Along the middle of a robot's rail bed, a cable chain 240 mm wide lies in two of these supports, set end to end and interchangeable; chain and cables weigh about 140 N/m. From the part's far end, centre line and underside as datum, it rests on cross ties at 520 and 1,520 mm with M6 threads at ±135 mm, and at the first tie a cable clamp also has M6 threads at ±106 mm and a 16 mm earthing boss stands at 492 mm, 110 mm left of centre seen from the far end. The chain's fixed end takes M6 screws from below at 661.5 mm and ±112 mm, and a hood with legs 310 mm apart inside is held by M4 screws at 60 and 400 mm, 20 mm up; the length is 1,800 mm, the hall is dusty, and 200 are needed a year.

Between ties the part must bridge 1,000 mm. A flat 2 mm sheet would sag about 42 mm under 140 N/m. Folding up both sides to 34 mm cuts that to about 0.2 mm, and between the ties the sides also guide the chain.

So it is a channel of 2 mm DC01 sheet, cut by laser and bent twice. The hood fixes the outside width at 310 mm. Inside, 306 mm leaves the chain 33 mm on each side, but at the ties the screws' 14 mm washers leave it only 8 mm. The chain must be laid straight, since one that strays further there rides up on the screws before a side can guide it.

Eight 6.6 mm holes serve the ties, the cable clamp and the chain's end. A 24 mm hole clears the earthing boss by 4 mm all round. Two millimetres of sheet is too thin for an M4 thread, so each side has two 5.4 mm holes for pressed-in nuts.

Both supports have every hole, although only one carries the chain's end and the hood. One blank then fits either place.

The part in CadQuery (millimetres):

```python
"""Chain tray."""

import cadquery as cq

CLEAR = {3: 3.4, 4: 4.5, 5: 5.5, 6: 6.6, 8: 9, 10: 11, 12: 13.5, 16: 17.5, 20: 22, 24: 26}
EARTH_BOSS = (6, 16, 12)
CLINCH = {4: (5.4, 7.9, 2), 5: (6.4, 8.7, 2), 6: (8.7, 11, 4)}  # self-clinching nuts: hole, body, height


def pair(dx, y=0, x=0):
    return [(x - dx / 2, y), (x + dx / 2, y)]


BED_TIE_Y = [600, -170, -1000, -1670, -2670, -3470, -4470]
TRAY_T, TRAY_WIDE, TRAY_HIGH, TRAY_LENGTH, TRAY_FAR = 2, 310, 34, 1800, -1150
TRAY_SCREWS = [(x, y - TRAY_FAR) for y in BED_TIE_Y[3:5] for x in (-135, 135)]
DUCT_SCREWS = [(-60, 20), (-400, 20)]
CHAIN_PITCH = 83
CHAIN_START = -1770
CHAIN_SCREW_X = 112
RELIEF_Y = (BED_TIE_Y[3], -700)

RELIEF_SCREWS = pair(212, RELIEF_Y[0] - TRAY_FAR)
CHAIN_SCREWS = pair(2 * CHAIN_SCREW_X, CHAIN_START - CHAIN_PITCH / 2 - TRAY_FAR)
TRAY_HOLES = TRAY_SCREWS + RELIEF_SCREWS + CHAIN_SCREWS
TRAY_EARTH = (110, RELIEF_Y[0] + 28 - TRAY_FAR)  # round the bed's earthing boss


def make_chain_tray():
    # The inner radius is one thickness.
    inside = (
        cq.Workplane("XY", origin=(0, -TRAY_LENGTH / 2, TRAY_T))
        .box(TRAY_WIDE - 2 * TRAY_T, TRAY_LENGTH, TRAY_HIGH - TRAY_T, centered=(True, True, False))
        .edges("|Y and <Z")
        .fillet(TRAY_T)
    )
    tray = (
        cq.Workplane("XY", origin=(0, -TRAY_LENGTH / 2, 0))
        .box(TRAY_WIDE, TRAY_LENGTH, TRAY_HIGH, centered=(True, True, False))
        .edges("|Y and <Z")
        .fillet(2 * TRAY_T)
        .cut(inside)
    )

    screws = cq.Workplane("XY").pushPoints(TRAY_HOLES).circle(CLEAR[6] / 2).extrude(TRAY_T)
    earth = cq.Workplane("XY").center(*TRAY_EARTH).circle((EARTH_BOSS[1] + 8) / 2).extrude(TRAY_T)
    # The holes for self-clinching nuts, through both walls
    nuts = cq.Workplane("YZ").pushPoints(DUCT_SCREWS).circle(CLINCH[4][0] / 2).extrude(TRAY_WIDE / 2, both=True)
    return tray.cut(screws).cut(earth).cut(nuts)


result = make_chain_tray()
```
